We need the lowest shelf of a two-sided children's book cart. It carries 20 kg of books and toys, spread out, and may sag 3 mm at most.

Take the shelf's centre as datum, x across the cart and y along it. The end panels' inner faces are at y = ±230. Each has a groove 3 mm deep, 9.5 mm high and 479 mm long for the shelf's end, and stands on that end with up to 120 N. Screws of 4 mm come through the panels at x = ±190 and reach 24.5 mm into the shelf.

Two bars, 44 mm wide, lie underneath at x = ±198 and rest on the casters. They have pilots for 4 mm countersunk screws at y = 0 and ±128. Two rails, 9 mm thick, stand on top at x = ±232.5, each with a pilot in its foot at y = 0.

Children reach over the long edges. The cart is used indoors; we build 5,000 a year.

The grooves call for a 9 mm board, and MDF is the cheap flat sheet for it, painted so that it wipes clean. Between the bars' middles the shelf spans 396 mm. As a plain strip under 200 N it sags 5 × 200 × 396³ / (384 × 2,700 × 27,900) = 2.1 mm at first. Under books that stay, MDF creeps to about 3.25 times that, here 7 mm, so the strip alone would miss the 3 mm. But the shelf's ends drop only 0.5 mm before they lie on the grooves' lower walls, and then all four sides carry it. The books lie between the rails, on 456 × 460 mm, and press with 0.00095 N/mm². A plate of 396 × 460 mm, held up at its four sides, sags 0.058 × 0.00095 × 396⁴ / (2,700 × 9³) = 0.69 mm, which creeps to 2.2 mm. With the 0.5 mm of play that makes 2.7 mm, so it needs no ribs. The end panels are stiff and bear close to the bars, so they hardly bend it.

It is sawn to 478 × 466 mm, which fills both grooves and leaves 0.5 mm of play at each long edge. Those edges are rounded 2 mm.

Each end has two 3 mm pilots in the middle of the thickness, with 3 mm of board above and below. They are 25.5 mm deep, 1 mm more than the screw needs. Six countersunk holes from above meet the bars, and two from below meet the rails. Heads lie 0.5 mm under the surface, so books slide over them.

The part in CadQuery (millimetres):

```python
"""Bottom shelf."""

import cadquery as cq

SPAN = 460  # between the sides
BOARD_T = 9  # one MDF sheet for sides, shelves, dividers and rails
EDGE_R = 2
BAR_X = 198
LOWER_W = 478  # each shelf is one board that serves both faces
HOUSING = 3
BOARD_L = SPAN + 2 * HOUSING
RAIL_SETBACK = 2
# frame screw, into a board's edge; the pilot clears the core, so it doesn't wedge
SCREW_LENGTH, SCREW_HEAD, SCREW_CLEARANCE, SCREW_PILOT = 30, 7, 4.5, 3
SINK = 0.5  # countersunk heads lie below the face
SINK_R = SCREW_HEAD / 2 + SINK
SPARE = 1  # a blind hole's depth beyond what goes into it
LOWER_SCREWS = (-190, 190)
BAR_SCREWS = (-128, 0, 128)  # down through the bottom shelf
RAIL_INSET = RAIL_SETBACK + BOARD_T / 2  # from its shelf's edge
SHELF_HOLES = [(s * BAR_X, y) for s in (-1, 1) for y in BAR_SCREWS]
LOWER_RAIL_HOLES = [(s * (LOWER_W / 2 - RAIL_INSET), 0) for s in (-1, 1)]  # a screw from below draws each rail's middle on its shelf
FOOT_PILOT = SCREW_LENGTH + SINK - BOARD_T + SPARE
END_PILOT = FOOT_PILOT + HOUSING


def board(width, screws):
    """A cross member along y, with its long edges rounded and both ends bored."""
    strip = cq.Workplane("XY").box(width, BOARD_L, BOARD_T).edges("|Y").fillet(EDGE_R)
    for end in ("<Y", ">Y"):
        strip = (
            strip.faces(end)
            .workplane(origin=(0, 0, 0))
            .pushPoints([(x, 0) for x in screws])
            .hole(SCREW_PILOT, END_PILOT)
        )
    return strip


result = (
    board(LOWER_W, LOWER_SCREWS)
    .faces("<Z")
    .workplane(origin=(0, 0, 0))
    .pushPoints(LOWER_RAIL_HOLES)
    .cskHole(SCREW_CLEARANCE, 2 * SINK_R, 90)
    .faces(">Z")
    .workplane(origin=(0, 0, 0))
    .pushPoints(SHELF_HOLES)
    .cskHole(SCREW_CLEARANCE, 2 * SINK_R, 90)
)
```
